Design the moving half of a drone arm's hinge. Take x outward along the arm from the fold plane, and y toward the hinge pin, which is vertical, 6 mm thick and at (0, 22). The fixed half is a 30 mm square block that ends at x = 0, with a fork 20 mm high round the pin and a 5.2 mm lock seat in its side at (-8, -15). A bought M8 x 1 spring plunger, whose 5 mm pin reaches 13.5 mm past its hexagon, must enter that seat by 4.5 mm. The arm's 25 mm tube starts at x = 15, must come off for repair, and has a 2.6 mm locating slot on top at x = 32. Leads pass in a 20.3 mm bush, whose 1 mm rim lies against the tube's end. The arm folds 105 degrees toward the pin and carries 42 N m of upward bending when straight. Yearly need: 1,800.

The bending wants a deep, square contact, so a head 30 mm high butts against the fixed block. Beside it a 19.8 mm tongue enters the 20 mm fork. The tongue's heel lands on the block's side at 105 degrees and stops the fold.

On the far side a lug reaches 15 mm inboard, 0.2 mm clear of the block. It gives the plunger 8.8 mm of thread and puts its pin in the seat, 37 mm from the hinge pin; on a shorter lever the same play would move the rotor further.

The tube sits 35 mm deep in a 25.1 mm bore, with the bush's rim behind it. A sawn slit and two M3 screws clamp it, so a bent tube can be changed, and an M2.5 hole on top takes the locating screw.

Faces on several sides and 1,800 a year suit milling from 6061. Anodising protects the tongue and butt faces from wear. Inside corners are rounded for an 8 mm cutter.

The part in CadQuery (millimetres):

```python
"""Outer knuckle."""

import math
import cadquery as cq

CLEAR = {3: 3.4, 4: 4.5}  # clearance holes
LEAD_IN, FINE_LEAD, CUTTER_R = 0.5, 0.3, 4.2  # inside corners are round, for an 8 mm cutter
TUBE_D = 25
CLAMP_GAP = 0.1
SLEEVE, SLEEVE_R, SLEEVE_L, WAY_D = 30, 12, 36, 20.5
HEAD_L = 14
KNUCKLE_L = HEAD_L + SLEEVE_L
PEG_D, PEG_IN = 2.5, 18  # locating screws, and their distance from the bore's floor
EAR_Y, EAR_T = 25, 19.8
CLAMP_Y, CLAMP_IN, SLIT, SAW_D, SAW_Y, SAW_IN = 20.5, (6, 19), 1.5, 40, 31, 17
PIVOT_Y = 22
PIVOT_D = 6
PIVOT_R = 6.5
FOLD = 105
HEEL = (3, 8)  # the tongue's stop face, along the sleeve from the pivot
RELIEF_D, RELIEF_AT = 8.8, (2, 11.6)  # beside tongue and lug
LOCK_X, LUG_Y, LUG_X, LUG_GAP = -8, 24, (-15, 11), 0.2
LOCK_D = 8


def polar(r, angle, across=0):
    """The point r out along that angle, and across it to the left."""
    c, s = math.cos(math.radians(angle)), math.sin(math.radians(angle))
    return (r * c - across * s, r * s + across * c)


def clamp_sleeve():
    """The tube's sleeve, with the clamp's ear."""
    ear = cq.Workplane("YZ", origin=(HEAD_L, EAR_Y / 2, 0)).rect(EAR_Y, EAR_T).extrude(SLEEVE_L)
    return (
        cq.Workplane("YZ", origin=(HEAD_L, 0, 0))
        .rect(SLEEVE, SLEEVE)
        .extrude(SLEEVE_L)
        .edges("|X")
        .fillet(SLEEVE_R)
        .union(ear)
        .edges("|X")
        .filter(lambda e: abs(abs(e.Center().z) - EAR_T / 2) < 0.01 and abs(e.Center().y) < SLEEVE / 2)
        .fillet(CUTTER_R)
    )


def tongue_and_lug():
    """Tongue and lock lug. The tongue's heel lands on the inner knuckle's side when the arm is folded."""
    heel = [polar(PIVOT_Y - SLEEVE / 2, 270 - FOLD, -along) for along in HEEL]
    outline = [
        *[(x, PIVOT_Y + y) for x, y in heel[::-1]],
        (-PIVOT_R, PIVOT_Y),
        (0, PIVOT_Y),
        (0, -SLEEVE / 2 - LUG_GAP),
        (LUG_X[0], -SLEEVE / 2 - LUG_GAP),
        (LUG_X[0], -LUG_Y),
        (0, -LUG_Y),
        (LUG_X[1], -SLEEVE / 2),
        (HEAD_L, -SLEEVE / 2),
        (HEAD_L, EAR_Y),
        (LUG_X[1], EAR_Y),
        (0, PIVOT_Y + heel[1][1]),
    ]
    pivot = cq.Workplane("XY").center(0, PIVOT_Y).circle(PIVOT_R).extrude(EAR_T / 2, both=True)
    return (
        cq.Workplane("XY")
        .polyline(outline)
        .close()
        .extrude(EAR_T / 2, both=True)
        .edges("|Z")
        .filter(lambda e: abs(e.Center().x - LUG_X[1]) < 0.01)
        .fillet(CUTTER_R)
        .union(pivot)
    )


knuckle = (
    cq.Workplane("XY")
    .box(HEAD_L, SLEEVE, SLEEVE, centered=(False, True, True))
    .union(tongue_and_lug())
    .union(clamp_sleeve())
)

reliefs = (
    cq.Workplane("XY")
    .pushPoints([(-RELIEF_AT[0], s * RELIEF_AT[1]) for s in (-1, 1)])
    .circle(RELIEF_D / 2)
    .extrude(SLEEVE / 2, both=True)
)

# the clamp's bore with its lead-in, and the way through the head
tube_r = (TUBE_D + CLAMP_GAP) / 2
tube_bore = (
    cq.Workplane("XY")
    .polyline([
        (0, 0),
        (KNUCKLE_L, 0),
        (KNUCKLE_L, tube_r + LEAD_IN),
        (KNUCKLE_L - LEAD_IN, tube_r),
        (HEAD_L, tube_r),
        (HEAD_L, WAY_D / 2),
        (0, WAY_D / 2),
    ])
    .close()
    .revolve(360, (0, 0, 0), (1, 0, 0))
)

slit = (
    cq.Workplane("XY")
    .center(KNUCKLE_L, SAW_Y)
    .slot2D(2 * SAW_IN + SAW_D, SAW_D)
    .extrude(SLIT / 2, both=True)
)

# clamp screws: clearance above the slit, thread below
screws = [(KNUCKLE_L - x, CLAMP_Y) for x in CLAMP_IN]
clearance_holes = cq.Workplane("XY").pushPoints(screws).circle(CLEAR[3] / 2).extrude(SLEEVE)
thread_holes = cq.Workplane("XY").pushPoints(screws).circle(3 / 2).extrude(-SLEEVE)

peg_hole = cq.Workplane("XY").center(HEAD_L + PEG_IN, 0).circle(PEG_D / 2).extrude(SLEEVE)

pivot_bore = (
    cq.Workplane("XZ", origin=(0, PIVOT_Y, 0))
    .polyline([
        (0, -EAR_T / 2),
        (PIVOT_D / 2, -EAR_T / 2),
        (PIVOT_D / 2, EAR_T / 2 - FINE_LEAD),
        (PIVOT_D / 2 + FINE_LEAD, EAR_T / 2),
        (0, EAR_T / 2),
    ])
    .close()
    .revolve(360, (0, 0, 0), (0, 1, 0))
)

lock_hole = (
    cq.Workplane("XZ", origin=(LOCK_X, -LUG_Y, 0))
    .circle(LOCK_D / 2)
    .extrude(-(LUG_Y - SLEEVE / 2))
)

result = (
    knuckle.cut(reliefs)
    .cut(tube_bore)
    .cut(slit)
    .cut(clearance_holes)
    .cut(thread_holes)
    .cut(peg_hole)
    .cut(pivot_bore)
    .cut(lock_hole)
)
```
